This is the visible middle of an 80 mm robot wheel, and it passes all load from the hub to the drive. Four per robot make 8,000 a year.

Heights are from the wheel's middle plane, outward positive, in mm.

- Hub: a web from -2 to 2 with a 16.9 bore and five 2.6 holes on radius 13. Screws 2.2 x 9.5 enter from the inner side, heads at -2.
- The hub's barrel has a bore radius of 21.7 at height 2, with a 1 mm round in the corner, and 22.4 at height 12. The hub's outer face is at 17.7.
- Drive: a 12 mm hexagon, ending at 8, with an M3 thread in its end. The M3 x 10 wheel screw has a 5.5 head.
- Torque 1.0 N m peak; a rotating bending moment of up to 1.8 N m.
- It should look like a spoked wheel.

The spoked face, the hexagon and the screw bosses come out of one straight-pull mould in ABS.

A 16.6 mm pilot centres the part in the hub and contains the hexagon socket, 12.15 mm across flats and slightly wider at its mouth for draft. Above it, 2 mm of plastic lies under the wheel screw's head, which sinks into a well. The screw then has 8 mm of thread in the drive.

Five bosses, 5 mm across with 1.7 mm holes, stand on the web and take 5.5 mm of each tapping screw.

The wheel turns under the bending moment, so the stress in each spoke alternates and fatigue decides. Behind each of the five double spokes a T-shaped rib ties two bosses to the pilot, which leads the load past the spoke's root. I estimate 7 MPa in level travel and 13 at peak torque, against a fatigue limit of about 12. I accept that for short peaks, but it must be tested.

The rim's lower edge has a 0.5 mm chamfer to clear the round in the hub's corner.

The model, in FreeCAD:

```python
"""Wheel centre."""

from math import atan2, cos, hypot, radians, sin, sqrt, tan

import FreeCAD as App
import Part
from FreeCAD import Vector

M3_CLEAR = 3.4
SKIRT_R = 21.3
SKIRT_CHAMFER = 0.5
WEB_T = 2
PILOT_D = 16.6
HUB_SCREW_R = 13
HUB_SCREW_PILOT = 1.7
HUB_BOSS_D = 5
TIE_T, TIE_STEM_T, TIE_STEM_L, TIE_L = 1.2, 1.6, 2.5, 12  # T ribs behind the spokes, from the pilot to the screw bosses
DRAFT, BORE_DRAFT = 1, 0.6
SPOKES, CENTRE_R, RIM_R, FACE_Z, DISH = 5, 22.1, 19.9, 15.8, 1.2
SPOKE_Z, SPOKE_WEB_T = 12, 1.5
WINDOW_TIP, WINDOW_TIP_R, WINDOW_HALF_ANGLE = 6.2, 3.2, 22
SLIT_TIP, SLIT_TIP_R, SLIT_HALF_ANGLE = 11.2, 0.6, 9.5
BAND_FROM, BAND_TO, BAND_ARC_R = 10, 16.3, 12.5
DIMPLE_R, DIMPLE_D, DIMPLE_DEPTH = 8.3, 2.2, 0.6
WELL_D, WELL_Z = 7.8, 10
HEX, HEX_PLAY, HEX_Z, PILOT_Z = 12, 0.15, 8, -1.5  # 12 mm model-car wheel hexagon
ORIGIN, UP = Vector(0, 0, 0), Vector(0, 0, 1)


def lean(height, draft=DRAFT):
    return height * tan(radians(draft))


def polar(shape, first=0):
    """Copies of a shape around the wheel's axis, one per spoke."""
    return [shape.rotated(ORIGIN, UP, first + i * 360 / SPOKES) for i in range(SPOKES)]


def wedge_wire(tip, tip_r, half_angle, z, grow=0):
    """An opening between spokes: round at its inner tip, ending at the rim."""
    a = radians(half_angle)
    along, out = Vector(cos(a), sin(a), 0), Vector(-sin(a), cos(a), 0)
    tip_centre = Vector(tip + tip_r, 0, 0)
    # Centre of the rounded corner between the side and the rim
    corner_r = 0.6
    start = tip_centre + out * (tip_r - corner_r)
    s = start.dot(along)
    corner = start + along * (sqrt(s**2 - start.dot(start) + (RIM_R - corner_r) ** 2) - s)
    radial = Vector(corner).normalize()

    touch = tip_centre + out * (tip_r + grow)
    far = corner + out * (corner_r + grow)
    middle = corner + (out + radial).normalize() * (corner_r + grow)
    rim = corner + radial * (corner_r + grow)
    touch_2, far_2, middle_2, rim_2 = [Vector(p.x, -p.y, 0) for p in (touch, far, middle, rim)]
    wire = Part.Wire([
        Part.Arc(touch, Vector(tip - grow, 0, 0), touch_2).toShape(),
        Part.LineSegment(touch_2, far_2).toShape(),
        Part.Arc(far_2, middle_2, rim_2).toShape(),
        Part.Arc(rim_2, Vector(RIM_R + grow, 0, 0), rim).toShape(),
        Part.Arc(rim, middle, far).toShape(),
        Part.LineSegment(far, touch).toShape(),
    ])
    wire.translate(Vector(0, 0, z))
    return wire


def revolved(edges):
    return Part.Face(Part.Wire(edges)).revolve(ORIGIN, UP, 360)


window = (WINDOW_TIP, WINDOW_TIP_R, WINDOW_HALF_ANGLE)
slit = (SLIT_TIP, SLIT_TIP_R, SLIT_HALF_ANGLE)
web_z, between = SPOKE_Z - SPOKE_WEB_T, 180 / SPOKES

# Dished face with five double spokes
crown = Vector(RIM_R - 1, 0, FACE_Z)
dish_edge = Vector(WELL_D / 2, 0, FACE_Z - DISH)
outline = Part.makePolygon([
    dish_edge,
    Vector(0, 0, FACE_Z - DISH),
    Vector(0, 0, SPOKE_Z),
    Vector(CENTRE_R, 0, SPOKE_Z),
    Vector(CENTRE_R - lean(3), 0, FACE_Z - 0.5),
    Vector(CENTRE_R - 0.6, 0, FACE_Z),
    crown,
])
# The dish's arc leaves the crown level
run = crown.x - dish_edge.x
dish_r = hypot(run, DISH) ** 2 / (2 * DISH)
half_turn = atan2(DISH, run)
dish_middle = crown + Vector(-dish_r * sin(half_turn), 0, dish_r * (cos(half_turn) - 1))
centre = revolved(outline.Edges + [Part.Arc(crown, dish_middle, dish_edge).toShape()])

opening_h = FACE_Z - SPOKE_Z + 1
openings = []
for opening, first in ((window, 0), (slit, between)):
    tool = Part.makeLoft(
        [wedge_wire(*opening, SPOKE_Z), wedge_wire(*opening, SPOKE_Z + opening_h, lean(opening_h))], True, True
    )
    openings += polar(tool, first)
centre = centre.cut(openings)

# Webs behind the spokes
web = Part.makeCylinder(RIM_R + 1, SPOKE_WEB_T, Vector(0, 0, web_z))
web_slit = Part.Face(wedge_wire(*slit, web_z)).extrude(Vector(0, 0, SPOKE_WEB_T))
web_window = Part.Face(wedge_wire(*window, web_z)).extrude(Vector(0, 0, SPOKE_WEB_T))
inner = Part.makeCylinder(BAND_FROM, SPOKE_WEB_T, Vector(0, 0, web_z)).rotated(ORIGIN, UP, 180)
outer = Part.makeCylinder(BAND_ARC_R, SPOKE_WEB_T, Vector(BAND_TO + BAND_ARC_R, 0, web_z))
web = web.cut(polar(web_slit, between) + polar(web_window.common(inner)) + polar(web_window.common(outer)))

# Rim, pilot and screw bosses
skirt = lean(SPOKE_Z - WEB_T)
skirt_corner = Vector(SKIRT_R, 0, WEB_T)
skirt_top = Vector(CENTRE_R, 0, SPOKE_Z)
rim = revolved(Part.makePolygon([
    Vector(RIM_R + 0.2 + skirt, 0, WEB_T),
    skirt_corner - Vector(SKIRT_CHAMFER, 0, 0),
    skirt_corner + (skirt_top - skirt_corner).normalize() * SKIRT_CHAMFER,
    skirt_top,
    Vector(RIM_R + 0.2, 0, SPOKE_Z),
    Vector(RIM_R + 0.2 + skirt, 0, WEB_T),
]).Edges)
pilot_h = SPOKE_Z - PILOT_Z
pilot = Part.makeCone(PILOT_D / 2, PILOT_D / 2 + lean(pilot_h, BORE_DRAFT), pilot_h, Vector(0, 0, PILOT_Z))
boss_h = web_z - WEB_T
boss = Part.makeCone(HUB_BOSS_D / 2 - lean(boss_h), HUB_BOSS_D / 2, boss_h, Vector(HUB_SCREW_R, 0, WEB_T))


# A T rib behind each spoke ties two bosses to the pilot, so that the wheel's load doesn't bend the spoke's root
def tie_wire(z, inset=0):
    x = HUB_SCREW_R * cos(radians(between))
    back, front = x + TIE_T / 2 - inset, x - TIE_T / 2 + inset
    stem = x - TIE_STEM_L + inset
    half_l, half_stem = TIE_L / 2 - inset, TIE_STEM_T / 2 - inset
    points = [
        (back, -half_l), (back, half_l), (front, half_l), (front, half_stem),
        (stem, half_stem), (stem, -half_stem), (front, -half_stem), (front, -half_l),
    ]
    return Part.makePolygon([Vector(px, py, z) for px, py in points + points[:1]])


tie = Part.makeLoft([tie_wire(web_z), tie_wire(WEB_T, lean(boss_h, BORE_DRAFT))], True, True)
centre = centre.multiFuse([web, rim, pilot] + polar(boss) + polar(tie, between)).removeSplitter()

screw_h = boss_h - 1
screw_pilot = Part.makeCone(
    HUB_SCREW_PILOT / 2, HUB_SCREW_PILOT / 2 - lean(screw_h, BORE_DRAFT), screw_h, Vector(HUB_SCREW_R, 0, WEB_T)
)
centre = centre.cut(polar(screw_pilot))


# Hexagon socket, well for the wheel screw, dimples
def hexagon(flat_r, z):
    r = flat_r / cos(radians(30))
    return [Vector(r * cos(radians(60 * i)), r * sin(radians(60 * i)), z) for i in range(6)]


low = hexagon((HEX + HEX_PLAY) / 2 + lean(HEX_Z - PILOT_Z, BORE_DRAFT), PILOT_Z)
high = hexagon((HEX + HEX_PLAY) / 2, HEX_Z)
loops = [low, high] + [[low[i - 1], low[i], high[i], high[i - 1]] for i in range(6)]
socket = Part.makeSolid(Part.makeShell([Part.Face(Part.makePolygon(loop + loop[:1])) for loop in loops]))
centre = centre.cut(socket)

hole = Part.makeCylinder(M3_CLEAR / 2, FACE_Z - PILOT_Z + 2, Vector(0, 0, PILOT_Z - 1))
centre = centre.cut(hole)
well = Part.makeCone(WELL_D / 2 - lean(FACE_Z - WELL_Z), WELL_D / 2, FACE_Z - WELL_Z, Vector(0, 0, WELL_Z))
centre = centre.cut(well)
dimple = Part.makeCylinder(DIMPLE_D / 2, 2, Vector(DIMPLE_R, 0, FACE_Z - DIMPLE_DEPTH - DISH / 2))
centre = centre.cut(polar(dimple, between))

result = centre.removeSplitter()
Part.show(result)
```
